A barber pole's drum, weighing 1.5 N, stands on this small coupling, which sits on a motor shaft turning at 50 rpm: 7 mm across, with a flat 2.5 mm from its axis. Taking the shaft's end as datum, the motor's plate is 13 mm below, a steel rod 3 mm thick and 132 mm long must be held crosswise with its axis 3 mm above, the drum's hub (10.5 mm bore, opening to 12.1 mm at its lower edge, 15 mm outside) rests 6 mm above, and a fixed lamp's pins begin 23.5 mm above. The drum is lowered onto it unseen, up to 5 mm off centre, and the yearly need is 10,000.

Three things meet here: shaft, rod and hub. The body is 14 mm across with a D bore 11 mm deep. The flat drives, the bore's floor rests on the shaft's end, and 0.15 mm of play lets it slip on by hand. The drum's weight keeps it there.

The rod is moulded in, so it can't roll or slide, and no pin or screw is needed. It lies at the mould's parting, with the body drafted away from it above and below. ABS is strong enough for a load this small.

The hub rests on a cross-shaped shoulder round a 10.2 mm spigot. The spigot rises 6 mm and then runs 7 mm to a point 1 mm across, which finds the bore from 5 mm aside and stops more than 4 mm below the lamp's pins. It is made of four 2 mm ribs, because a solid spigot would be a thick lump that sinks as it cools.

CAD program (FreeCAD, mm):

```python
"""Motor bushing, upright: z = 0 is its lower end, 11 mm below the shaft's end."""

import FreeCAD as App
import Part
from FreeCAD import Vector
from math import radians, tan

DRAFT = 0.6
SLOPE = tan(radians(DRAFT))
SHAFT_D = 7
SHAFT_FLAT = 2.5
BUSH_D, BUSH_H, BUSH_BORE_DEPTH, BUSH_PLAY = 14, 17, 11, 0.15
SPIGOT_D, SPIGOT_H, SPIGOT_POINT, SPIGOT_RIB = 10.2, 6, 7, 2
ROD_D, ROD_L, ROD_H = 3, 132, 14

X, Y, Z = Vector(1, 0, 0), Vector(0, 1, 0), Vector(0, 0, 1)


def make_prism(points, direction):
    return Part.Face(Part.makePolygon(points + points[:1])).extrude(direction)


def make_drive_rod():
    return Part.makeCylinder(ROD_D / 2, ROD_L, Vector(-ROD_L / 2, 0, 0), X)


def make_cross(z, height, x_arm, y_arm):
    """Drafted cross, with arms that reach past the bushing's rim."""
    r, a, b = BUSH_D / 2 + 1, x_arm / 2, y_arm / 2
    top, draft = z + height, height * SLOPE
    root = Vector(b, a, z)

    # The gap between two arms widens upwards, with a conical round at its root
    beside_y_arm = make_prism(
        [root, Vector(r, a, z), Vector(r, a, top), Vector(b - draft, a, top)],
        Vector(0, r - a, 0),
    )
    beside_x_arm = make_prism(
        [root, Vector(b, r, z), Vector(b, r, top), Vector(b, a - draft, top)],
        Vector(r - b, 0, 0),
    )
    root_round = Part.makeCone(0, draft, height, root, Z, 90).rotated(root, Z, 180)
    gap = beside_y_arm.multiFuse([beside_x_arm, root_round])

    gaps = [
        gap,
        gap.mirror(Vector(), X),
        gap.mirror(Vector(), Y),
        gap.rotated(Vector(), Z, 180),
    ]
    return Part.makeBox(2 * r, 2 * r, height, Vector(-r, -r, z)).cut(gaps)


top = BUSH_H + SPIGOT_H

# Spigot: four ribs that run to a point and find the drum's hub
spigot_profile = Part.Face(Part.makePolygon([
    Vector(0, 0, BUSH_H),
    Vector(SPIGOT_D / 2, 0, BUSH_H),
    Vector(SPIGOT_D / 2 - SPIGOT_H * SLOPE, 0, top),
    Vector(0.5, 0, top + SPIGOT_POINT),
    Vector(0, 0, top + SPIGOT_POINT),
    Vector(0, 0, BUSH_H),
]))
spigot = (
    spigot_profile.revolve(Vector(), Z, 360)
    .rotated(Vector(), Z, 45)  # seam between the ribs
    .common(make_cross(BUSH_H, SPIGOT_H + SPIGOT_POINT, SPIGOT_RIB, SPIGOT_RIB))
)

# Body, and a cross on it that holds the rod and carries the hub
body = Part.makeCone(BUSH_D / 2 - ROD_H * SLOPE, BUSH_D / 2, ROD_H)
cross_h = BUSH_H - ROD_H
rim = Part.makeCone(
    BUSH_D / 2, BUSH_D / 2 - cross_h * SLOPE, cross_h, Vector(0, 0, ROD_H)
).rotated(Vector(), Z, 45)  # seam between the arms
cross = make_cross(ROD_H, cross_h, 2 * ROD_D, SPIGOT_RIB + 0.2).common(rim)

# D bore, a slip fit on the motor's 7 mm shaft: the flat drives, the floor carries the drum
bore_r = (SHAFT_D + BUSH_PLAY) / 2 + BUSH_BORE_DEPTH * SLOPE  # at the mouth
bore_flat = SHAFT_FLAT + BUSH_PLAY / 2 + BUSH_BORE_DEPTH * SLOPE
beyond_flat = make_prism(
    [
        Vector(bore_flat, -BUSH_D / 2, 0),
        Vector(BUSH_D / 2, -BUSH_D / 2, 0),
        Vector(BUSH_D / 2, -BUSH_D / 2, BUSH_BORE_DEPTH),
        Vector(bore_flat - BUSH_BORE_DEPTH * SLOPE, -BUSH_D / 2, BUSH_BORE_DEPTH),
    ],
    Vector(0, BUSH_D, 0),
)
bore = Part.makeCone(
    bore_r, bore_r - BUSH_BORE_DEPTH * SLOPE, BUSH_BORE_DEPTH
).cut(beyond_flat)

result = (
    body.fuse(cross)
    .fuse(spigot)
    .cut(bore)
    .cut(make_drive_rod().translated(Vector(0, 0, ROD_H)))
    .removeSplitter()
)
Part.show(result)
```
